Each of the three 10 kV cubicles in a substation has an opening in its 2 mm sheet roof, 400 mm wide and 680 mm long, through which fitters reach the busbar joints once the row stands in its room; a removable cover is needed for it, 450 a year. From the opening's middle, the cubicle's lifting ears stand 248 mm to either side and the roof ends 390 mm to the rear, and the cover must come off from above, under a ceiling 590 mm higher. The roof is screwed down only at its front and rear edges, 976 mm apart; nothing holds its long sides to the cubicle's side walls. An arc inside can reach 10 kPa before the cubicle's relief flaps open, and the cover must stay on and not fold; the room is dry and cooled.

The cover must come off with ordinary tools but hold against an arc. It is a flat plate of S235, laser-cut and powder-coated, 450 x 730 mm, so it laps the opening by 25 mm all round and stays 23 mm clear of the ears.

Six screws hold it, three along each long side, in the middle of the lap. The arc lifts it with 0.40 x 0.68 m x 10 kPa = 2.7 kN, or 450 N a screw.

Thickness follows from bending between the two rows of screws, 425 mm apart: 0.01 x 425² / 8 = 226 N·mm for each millimetre of length. At 3 mm that gives 226 / 1.5 = 151 MPa. The 2 mm sheet of the roof would see 339 MPa and yield. Folded edges would also stiffen it, but a flat plate needs no bending. Whether it holds, an arc test must show. The 6 mm holes leave the 4.8 mm screws some play.

The screws can't hold in the roof alone. Nothing holds it down beside the two rows, so cover and roof would bend together between the roof's front and rear edges, 976 mm apart: the 2.7 kN gives about 410 N·m, or some 600 MPa in the cover's 450 x 3² / 6 = 675 mm³, and the cover folds. The cubicle's designer is therefore asked to weld a steel angle of 45 x 45 x 3 mm, 700 mm long, to each side wall, close under the roof, with pilot holes for the screws, and to open the roof's own six screw holes to 6 mm. The screws, 13 mm long, then pass through cover and roof and bite in the angles, which end 3 mm short of the opening. Only with these angles does the sum of 151 MPa apply; until the cubicle has them, the cover must not be made.

The model, in OpenSCAD:

```openscad
// Busbar hatch. Unscrewed from above with the row in place, it opens on the busbar joints, the current transformers and the gas valves.
// The origin is on top of the roof, at the middle of the cubicle's front; the opening's middle lies HATCH_Y behind it.

$fn = 96;

POST_SHEET = 3;
HATCH_W = 400;
HATCH_L = 680;
HATCH_Y = 590;
HATCH_LAP = 25;
// The screws pass through the roof and must bite in an angle on each side wall, which the cubicle's designer is asked to add; without the angles the cover folds.
HATCH_SCREWS = [for (s = [-1, 1], k = [-1, 0, 1]) [s * (HATCH_W + HATCH_LAP) / 2, HATCH_Y + k * (HATCH_L / 2 - 40), 0]];
eps = 0.01;

// A rectangle about its middle, with rounded corners.
module oblong(size, radius) {
    offset(r = radius)
        square([size[0] - 2 * radius, size[1] - 2 * radius], center = true);
}

module holes(d, starts, depth) {
    for (start = starts)
        translate([start[0], start[1], start[2] - eps])
            cylinder(d = d, h = depth + 2 * eps);
}

difference() {
    translate([0, HATCH_Y, 0])
        linear_extrude(POST_SHEET)
            oblong([HATCH_W + 2 * HATCH_LAP, HATCH_L + 2 * HATCH_LAP], 8);
    holes(6, HATCH_SCREWS, POST_SHEET);
}
```
